The frame of a 400 kg glass lifter turns on a fixed spindle. This piece holds the bearings and is bolted to the frame. Datum: its face against the frame's plates; "behind" is toward the glass.
- The plates are 16 mm thick together, with an 82.3 mm hole. Six M8 × 25 screws on a 104 mm circle come through them from the front.
- Two taper roller bearings with outer rings 68 mm in diameter and 14.5 mm wide. The rings' inner sides are 34 mm apart, the front one 4 mm behind the datum.
- A 68 × 8 mm shaft seal closes the front, 26 mm ahead of the datum.
- A cap closes the back with three M4 × 12 screws on a 77 mm circle through its 4 mm flange.
- It may reach 60 mm behind the datum.
- Pane upright: 7.7 kN on the rear bearing, 3.8 kN on the front. Pane flat: 4.4 kN pulls the plates toward the glass.
- Packed with grease; 200 a year.

Both bearing seats must share one axis, so this is a turned piece, from C45 hollow bar.

The seats are 67.96 mm, a press fit, because the outer rings turn relative to the load and would creep in a loose bore. Between them a 62 mm throat leaves shoulders 3 mm high, 34 mm apart. The front seat runs on to the end face and takes the seal as well.

A flange 126 mm across and 12 mm thick stands behind the plates. With the pane flat, the plates are pulled down onto it, so the six screws do not carry the pane. Each M8 has 9 mm of thread in it.

Ahead of the flange an 82 mm spigot centres the frame with 0.3 mm of play and leaves a 7 mm wall round the seal and front bearing. Behind it the body is 86 mm in diameter, which gives a 9 mm wall for the cap's M4 holes. It ends 56 mm behind the datum, within the room.

CAD program (build123d, mm):

```python
"""Bearing housing. The axis is z, pointing away from the glass; the face against the frame's plates, the datum, is at z = 92."""

from build123d import *

PLATE_T, PLATE_FRONT = 6, 108
PLATE_BACK = PLATE_FRONT - PLATE_T
INDEX_T = 10
INDEX_BACK = PLATE_BACK - INDEX_T
HUB_BOLT_RADIUS = 52
HUB_BOLTS = 6
CUP_SEAT = 67.96
FRONT_CUP_Z, REAR_CUP_Z = 88, 54  # the housing's shoulders
HOUSING_BACK, HOUSING_FRONT, HOUSING_D, HOUSING_PILOT, HOUSING_THROAT = 36, 118, 86, 82, 62
FLANGE_D, FLANGE_T = 126, 12
HUB_CAP_RADIUS = 38.5
HUB_CAP_SCREWS = 3
HUB_CAP_TAP = 13
BASE = (Align.CENTER, Align.CENTER, Align.MIN)


def half_section(*points, rounds=()):
    """The half section of a round piece through (radius, z) points; rounds: (point, radius) of its fillets."""
    with BuildSketch(Plane.XZ) as section:
        Polygon(*points, align=None)
        for point, radius in rounds:
            fillet(section.vertices().sort_by_distance((*point, 0))[0], radius)
    return section.sketch


seat, body, pilot, rim, flange = CUP_SEAT / 2, HOUSING_D / 2, HOUSING_PILOT / 2, FLANGE_D / 2, INDEX_BACK - FLANGE_T
with BuildPart() as housing:
    revolve(half_section(
        (seat + 0.6, HOUSING_BACK), (body - 0.5, HOUSING_BACK), (body, HOUSING_BACK + 0.5), (body, flange), (rim - 1, flange), (rim, flange + 1),
        (rim, INDEX_BACK - 1), (rim - 1, INDEX_BACK), (pilot, INDEX_BACK), (pilot, HOUSING_FRONT - 1), (pilot - 1, HOUSING_FRONT),
        (seat + 0.5, HOUSING_FRONT), (seat, HOUSING_FRONT - 1.2), (seat, FRONT_CUP_Z), (HOUSING_THROAT / 2, FRONT_CUP_Z),
        (HOUSING_THROAT / 2, REAR_CUP_Z), (seat, REAR_CUP_Z), (seat, HOUSING_BACK + 1), rounds=[((body, flange), 2)]), Axis.Z)
    with Locations((0, 0, INDEX_BACK)), PolarLocations(HUB_BOLT_RADIUS, HUB_BOLTS):
        Hole(4, FLANGE_T)  # M8
    with Locations((0, 0, HOUSING_BACK)), PolarLocations(HUB_CAP_RADIUS, HUB_CAP_SCREWS, start_angle=90):
        Cylinder(2, HUB_CAP_TAP, align=BASE, mode=Mode.SUBTRACT)  # M4

result = housing.part
```
